Design the end piece of a 0.5 mm braided line that straightens one digit of a rehabilitation glove. It clings to a 5 mm disc magnet set flush in a round seat of 7 mm diameter, and the magnet holds it with 8.2 N. On the wrist side a rim stands round the seat: 3.6 mm from the magnet's axis, 0.8 mm high, over 60°. With the digit straight, the line pulls toward that rim and 27 to 39° upward, 6 N at work. At 12 to 14 N the piece must tip over the rim and free the digit. A fingernail must lift it with less than 5 N, and it must click back on with one hand. The line's stopper knot may not hold it off the magnet. It sits on the outside of the glove, where hands and sweat reach it. Yearly need: 150.

It has to be magnetic and resist sweat, so I choose 430 stainless, cut from 1.5 mm sheet.

A disc of 3.5 mm radius fits inside the rim with 0.1 mm of play. The thickness sets the release: the line pulls over the top edge of its hole, which gives a lever of about 2.2 mm about the lower back edge, and 8.2 × 3.5 / 2.2 = 13 N. A nose of 1.5 mm radius reaches 1.5 mm past the seat. A nail at its tip needs 8.2 × 3.5 / 8.5 = 3.4 N.

The line's 0.8 mm hole lies 1.8 mm behind the centre. Under it a pocket 1.8 mm wide and 0.8 mm deep takes the knot. As tied, the knot is about 1.3 mm high and would hold the piece off the magnet, so it must be melted flat and glued into the pocket, wholly above the underside, which then stays flat on the magnet. Both are drilled from below. The piece is then tumbled, because a sharp hole would cut the braid, and blackened.

The model, in build123d:

```python
"""Keeper. A disc with a nose to lift it by; its origin lies on the magnet."""

import math
from build123d import *

HANGS = (Align.CENTER, Align.CENTER, Align.MAX)
KEEPER_R, KEEPER_T, NOSE_X, NOSE_R = 3.5, 1.5, 3.5, 1.5
KEEPER_HOLE_X, KEEPER_HOLE, KNOT_POCKET = -1.8, 0.8, (1.8, 0.8)  # the line's hole, and the room under it for the stopper knot
KEEPER_FLANK = math.degrees(math.acos((KEEPER_R - NOSE_R) / NOSE_X))  # where its straight sides leave the disc and meet the nose


def keeper_holes():
    """Each hole: its mouth, its way in, diameter, depth, countersink."""
    mouth, up = Vector(KEEPER_HOLE_X, 0, 0), Vector(0, 0, 1)
    return [(mouth, up, *KNOT_POCKET, 0), (mouth, up, KEEPER_HOLE, KEEPER_T + 0.5, 0)]


def drill(holes):
    for mouth, way, d, depth, sink in holes:
        with Locations(Plane(origin=mouth, z_dir=-way)):
            Cylinder(d / 2, depth, align=HANGS, mode=Mode.SUBTRACT)
            with Locations((0, 0, -depth)):
                Cone(0, d / 2, 0.3 * d, align=HANGS, mode=Mode.SUBTRACT)
            if sink:
                Cone(d / 2, sink / 2, (sink - d) / 2, align=HANGS, mode=Mode.SUBTRACT)


flank = Vector(1, 0).rotate(Axis.Z, KEEPER_FLANK)
disc, nose = flank * KEEPER_R, flank * NOSE_R + Vector(NOSE_X, 0)
with BuildPart() as keeper:
    with BuildSketch():
        with BuildLine():
            ThreePointArc(disc, (-KEEPER_R, 0), (disc.X, -disc.Y))
            Line((disc.X, -disc.Y), (nose.X, -nose.Y))
            ThreePointArc((nose.X, -nose.Y), (NOSE_X + NOSE_R, 0), nose)
            Line(nose, disc)
        make_face()
    extrude(amount=KEEPER_T)
    drill(keeper_holes())

result = keeper.part
```
